- Lower half of a snake robot's head, which holds everything inside it.
- Datum: rear yaw axis at x = 0, seam at z = 0, up positive.
- Rear idler disc: face at z = -28.5, 9.8 mm pilot, eight M2.5 threads on a 21 mm circle, for shoulder screws of 3.5 x 5 mm. The neck behind swings 90° each way.
- Computer: underside z = -27, holes 58 x 49 mm about x = 86; 5 mm free beneath.
- Circuit board: underside z = 8, holes 36 x 64 mm about x = 72.
- Camera: 0.1 kg, back at x = 126, M3 threads at y = ±10, z = 0.
- Front wheel legs: seats at y = ±36 about x = 160, M2.5 screws on a 21 mm circle at 45°.
- The lid closes from above, with M3 threads at x = 102, y = ±37. At x = 72 it has a 4 mm peg, 4 mm long, at y = -43, and a 4.6 mm hole, 5 mm deep, for this half's peg at y = 43.
- Up to 30 N at each wheel; indoors; two a year.

If this half holds all the electronics, they can be wired in the open before the lid goes on. The many bosses at different heights suit powder printing in PA12, which needs no tool for two pieces.

Four bosses of 5.5 mm rise from the shell to the computer, with 1.7 mm pilots for tapping screws. The upper board stands on posts that end 8 mm above the seam; 2 mm webs tie them to the side walls below it.

The camera needs a back plate in the open front. A bar 4 mm thick crosses the fork there, and a 42 mm wide tab carries it 7 mm above the seam, so both screw holes lie in solid material.

The rear ear is 7.5 mm thick with reamed holes. Two recessed M3 screws pass up into the lid; the recess lips are rounded by 0.4 mm, so that they do not end in a feather edge.

The model, in build123d:

```python
"""Head bottom. Carries the computer, the head board on posts above it, and the camera on a bar across the front fork. It is drawn open side down."""

import math
from build123d import *

LINK = 160
SERVO_W = 47
DISC_T = 4.7
DISC_GAP = 0.3
BOLT_CIRCLE = 21
BOLTS = 8
BOLT_HOLE = 2.7
BOLT_SINK = 5.4
FIT_HOLE = 3.6
EAR_SHOULDER = 5
WALL, EAR_WALL, LEAD_IN = 2.5, 1, 0.5
FAR = 70  # reaches past every shell
EAR_D, EAR_HOLE, EAR_OUT, EAR_RUN_OUT = 30, 10, 36, 5.5
EAR_IN = SERVO_W / 2 + DISC_GAP + DISC_T
EAR_SEAT = EAR_IN + EAR_SHOULDER
MOUTH_X, MOUTH_Z = 34.5, 32
FORK_EDGE = [(7, 17.5), (14, 23.5), (24, 31.5), (38, 42)]  # seen along the fork's axis, from the ear outward
TIE_HOLE = 3.4
LIP_ROUND = 0.4  # a screw's recess leaves the skin at a slant; rounded, its lip is as thick as the thinnest wall that sinters
PRINT_PLAY = 0.3
RIB = 2
BOARD_T = 1.6
BOARD_BOSS = 5.5
BOARD_PILOT = 1.7
BOARD_PILOT_DEPTH = 7
LEG_HUB = 32
HEAD_ROWS = [
    (-18, 37, 37.5, 3.2, 2), (0, 38.5, 37, 3.2, 2), (18, 41, 37.8, 3.1, 2), (38, 45.3, 43, 2.5, 2),
    (59, 48.4, 47.9, 2.1, 2), (80, 49.3, 49.3, 2, 2), (101, 47.9, 48.4, 2, 2.1), (122, 43, 45.3, 2, 2.5),
    (142, 37.8, 41, 2, 3.1), (160, 37, 38.5, 2, 3.2), (178, 37.5, 37, 2, 3.2),
]
HEAD_MOUTH_X = 40.5  # so deep that it blunts the inner side of the fork's edge, which would run out to nothing
JAW_X, JAW_END, JAW_W = 98, 165, 64  # the front fork's opening, seen from above
JAW_EDGE = [(153, 17.5), (146, 23.5), (136, 49)]  # its edge, seen from the side, from the ear back
DOWEL_X, DOWEL_Y, DOWEL_D, DOWEL_BOSS = 72, 43, 4, 9
HEAD_TIE_X, HEAD_TIE_Y, HEAD_TIE_SEAT, HEAD_TIE_RECESS, HEAD_TIE_BOSS = 102, 37, 6, 6.5, 10  # two screws from below
COMPUTER_HOLES = (58, 49)
COMPUTER_AT = (86, 0, -27)
CAMERA = (23, 42, 42)
CAMERA_X = 126
CAMERA_HOLES = 20
CAMERA_WALL = 4
CAMERA_TAB = 14
HEAD_HOLES = (36, 64)
HEAD_BOARD_AT = (72, 0, 8)
UP = (Align.CENTER, Align.CENTER, Align.MIN)
DOWN = (Align.CENTER, Align.CENTER, Align.MAX)
BEHIND = (Align.MAX, Align.CENTER, Align.CENTER)


def half_section(x, width, height, top, side, drop=0):
    """The upper half of a shell's outline across x; it reaches `drop` below the split."""
    points = []
    for k in range(17):
        cos, sin = math.cos(k * math.pi / 16), math.sin(k * math.pi / 16)
        power = top * sin**2 + side * cos**2
        radius = (abs(cos / width) ** power + abs(sin / (height + drop)) ** power) ** (-1 / power)
        points.append((radius * cos, radius * sin - drop))
    with BuildSketch(Plane.YZ.offset(x)) as section:
        with BuildLine():
            Spline(*points, tangents=[(0, 1), (0, -1)], tangent_scalars=(1, 1))
            Line(points[-1], points[0])
        make_face()
    return section.sketch


def outside(rows):
    return [half_section(*row) for row in rows]


def inside(rows):
    """The same sections, one wall further in; the wall is thicker where it flattens into an ear."""
    sections = []
    for k, (x, width, height, top, side) in enumerate(rows):
        before, after = rows[max(k - 1, 0)], rows[min(k + 1, len(rows) - 1)]
        slope = math.atan2(after[2] - before[2], after[0] - before[0])
        wall = WALL * math.cos(slope)
        width, height = width - wall - EAR_WALL * (side - 2), height - wall - EAR_WALL * (top - 2)
        sections.append(half_section(x + WALL * math.sin(slope), width, height, top, side, drop=1))
    return sections


def fork_mouth(depth=MOUTH_X):
    """What is cut away behind and beside an ear, to let the neck behind the head swing."""
    with BuildPart() as mouth:
        with BuildSketch(Plane.XZ):
            Ellipse(depth, MOUTH_Z)
            Rectangle(2 * FORK_EDGE[-1][0], 2 * FAR, mode=Mode.INTERSECT)
        extrude(amount=FAR, both=True)
        with Locations((0, 0, EAR_IN)):
            Cylinder(EAR_D / 2, FAR, align=UP, mode=Mode.SUBTRACT)
        with BuildSketch(Plane.XY.offset(-1)):
            with BuildLine():
                ear = CenterArc((0, 0), EAR_D / 2, 90, 90)
                edge = Spline(ear @ 0, *FORK_EDGE, tangents=[(1, 0), (1, 0.75)])
                Polyline(edge @ 1, (FORK_EDGE[-1][0], FAR), (-FAR, FAR), (-FAR, 0), ear @ 1)
            make_face()
            mirror(about=Plane.XZ)
        extrude(amount=FAR)
    return mouth.part


def ear_holes(bolt_hole=FIT_HOLE):
    """Flat, pilot hole and the ring of counterbored holes of an ear whose axis is z."""
    with BuildPart() as holes:
        with BuildSketch(Plane.XZ):
            flat = LEG_HUB / 2 + PRINT_PLAY
            Polygon((-flat, EAR_OUT), (flat, EAR_OUT), (LEG_HUB, EAR_OUT + EAR_RUN_OUT), (-LEG_HUB, EAR_OUT + EAR_RUN_OUT), align=None)
        extrude(amount=LEG_HUB, both=True)
        with Locations((0, 0, EAR_IN)):
            Cylinder(EAR_HOLE / 2, EAR_OUT - EAR_IN, align=UP)
            Cone(EAR_HOLE / 2 + LEAD_IN, EAR_HOLE / 2, LEAD_IN, align=UP)
            with PolarLocations(BOLT_CIRCLE / 2, BOLTS):
                Cylinder(bolt_hole / 2, EAR_SHOULDER, align=UP)
        with Locations((0, 0, EAR_SEAT)), PolarLocations(BOLT_CIRCLE / 2, BOLTS):
            Cylinder(BOLT_SINK / 2, EAR_OUT - EAR_SEAT, align=UP)
    return holes.part


def recess_lips(shell, x, y, d):
    """The edges where the two screw recesses at x, +-y leave the skin."""
    return shell.edges().filter_by(GeomType.BSPLINE).filter_by(lambda edge: math.dist(((edge @ 0.5).X, abs((edge @ 0.5).Y)), (x, y)) < d / 2 + LIP_ROUND)


def board_bosses(at, holes):
    """Four bosses that rise from the top of a board to the shell, each with the pilot for its screw."""
    with BuildPart() as bosses:
        with Locations((at[0], at[1], at[2] + BOARD_T)), GridLocations(*holes, 2, 2):
            Cylinder(BOARD_BOSS / 2, FAR, align=UP)
            Cylinder(BOARD_PILOT / 2, BOARD_PILOT_DEPTH, align=UP, mode=Mode.SUBTRACT)
    return bosses.part


def head_half(fittings=None, bar=None):
    """Half the head's spindle, with an ear behind and two half ears in front; `fittings` grow inward, `bar` crosses the front fork."""
    front = [Pos(LINK, 0, 0) * Rot(90 * side, 0, 0) for side in (1, -1)]
    with BuildPart() as room:
        loft(inside(HEAD_ROWS))
        with Locations(Location(), *front), Locations((0, 0, EAR_IN)):
            Cylinder(EAR_D / 2, FAR, align=UP, mode=Mode.SUBTRACT)
        with BuildSketch():
            with Locations((DOWEL_X, DOWEL_Y + DOWEL_BOSS), (DOWEL_X, -DOWEL_Y - DOWEL_BOSS)):
                SlotCenterToCenter(2 * DOWEL_BOSS, DOWEL_BOSS, rotation=90)
        extrude(amount=DOWEL_BOSS, both=True, mode=Mode.SUBTRACT)
        with BuildSketch():
            with Locations((HEAD_TIE_X, HEAD_TIE_Y + HEAD_TIE_BOSS), (HEAD_TIE_X, -HEAD_TIE_Y - HEAD_TIE_BOSS)):
                SlotCenterToCenter(2 * HEAD_TIE_BOSS, HEAD_TIE_BOSS, rotation=90)
        extrude(amount=FAR, both=True, mode=Mode.SUBTRACT)
        if fittings:
            add(fittings, mode=Mode.SUBTRACT)

    with BuildPart() as jaw:
        with BuildSketch():
            with Locations((JAW_END, 0)):
                Ellipse(JAW_END - JAW_X, JAW_W / 2)
        extrude(amount=FAR, both=True)
        with Locations(*front), Locations((0, 0, EAR_IN)):
            Cylinder(EAR_D / 2, FAR, align=UP, mode=Mode.SUBTRACT)
        with BuildSketch(Plane.XZ):
            with BuildLine():
                ear = CenterArc((LINK, 0), EAR_D / 2, -90, 180)
                edge = Spline(ear @ 1, *JAW_EDGE, tangents=[(-1, 0), (-0.2, 1)])
                Polyline(edge @ 1, (LINK + FAR, FAR), (LINK + FAR, -EAR_D / 2), ear @ 0)
            make_face()
        extrude(amount=FAR, both=True)
        if bar:
            add(bar, mode=Mode.SUBTRACT)

    with BuildPart() as shell:
        loft(outside(HEAD_ROWS))
        add(room.part, mode=Mode.SUBTRACT)
        add(fork_mouth(HEAD_MOUTH_X), mode=Mode.SUBTRACT)
        add(jaw.part, mode=Mode.SUBTRACT)
        add(ear_holes(), mode=Mode.SUBTRACT)
        with Locations(*front):
            add(ear_holes(BOLT_HOLE), mode=Mode.SUBTRACT)
        with Locations((DOWEL_X, -DOWEL_Y, 0)):
            Cone(DOWEL_D / 2 - PRINT_PLAY, DOWEL_D / 2, DOWEL_D, align=DOWN)
        with Locations((DOWEL_X, DOWEL_Y, 0)):
            Cylinder(DOWEL_D / 2 + PRINT_PLAY, DOWEL_D + 1, align=UP, mode=Mode.SUBTRACT)
    return shell.part


x, y, z = COMPUTER_AT
post_x, _, post_h = HEAD_BOARD_AT
with BuildPart() as bar:
    with Locations((CAMERA_X, 0, 0)):
        Box(CAMERA_WALL, 2 * FAR, 2 * CAMERA_TAB, align=BEHIND)
with BuildPart() as fittings:
    with BuildSketch():
        with Locations((post_x, 0)):
            with GridLocations(*HEAD_HOLES, 2, 2):
                Circle(BOARD_BOSS / 2)
            with GridLocations(HEAD_HOLES[0], HEAD_HOLES[1] + FAR, 2, 2):  # a web ties each post to the wall
                Rectangle(RIB, FAR)
    extrude(amount=FAR, both=True)
    add([board_bosses((x, y, -z - BOARD_T), COMPUTER_HOLES), bar.part])
with BuildPart() as bottom:
    add(head_half(fittings.part, bar.part))
    with Locations((post_x, 0, -post_h)), GridLocations(*HEAD_HOLES, 2, 2):
        Cylinder(BOARD_BOSS / 2, post_h, align=UP)
        Cylinder(BOARD_PILOT / 2, BOARD_PILOT_DEPTH, align=UP, mode=Mode.SUBTRACT)
    with BuildSketch(Plane.YZ.offset(CAMERA_X)):
        Rectangle(CAMERA[1], CAMERA_TAB)
    extrude(amount=-CAMERA_WALL)
    with Locations(Plane.YZ.offset(CAMERA_X)), GridLocations(CAMERA_HOLES, 0, 2, 1):
        Cylinder(TIE_HOLE / 2, CAMERA_WALL, align=DOWN, mode=Mode.SUBTRACT)
    with Locations((HEAD_TIE_X, 0, HEAD_TIE_SEAT)), GridLocations(0, 2 * HEAD_TIE_Y, 1, 2):
        Cylinder(HEAD_TIE_RECESS / 2, FAR, align=UP, mode=Mode.SUBTRACT)
        Cylinder(TIE_HOLE / 2, HEAD_TIE_SEAT, align=DOWN, mode=Mode.SUBTRACT)
    fillet(recess_lips(bottom, HEAD_TIE_X, HEAD_TIE_Y, HEAD_TIE_RECESS), LIP_ROUND)

result = bottom.part
```
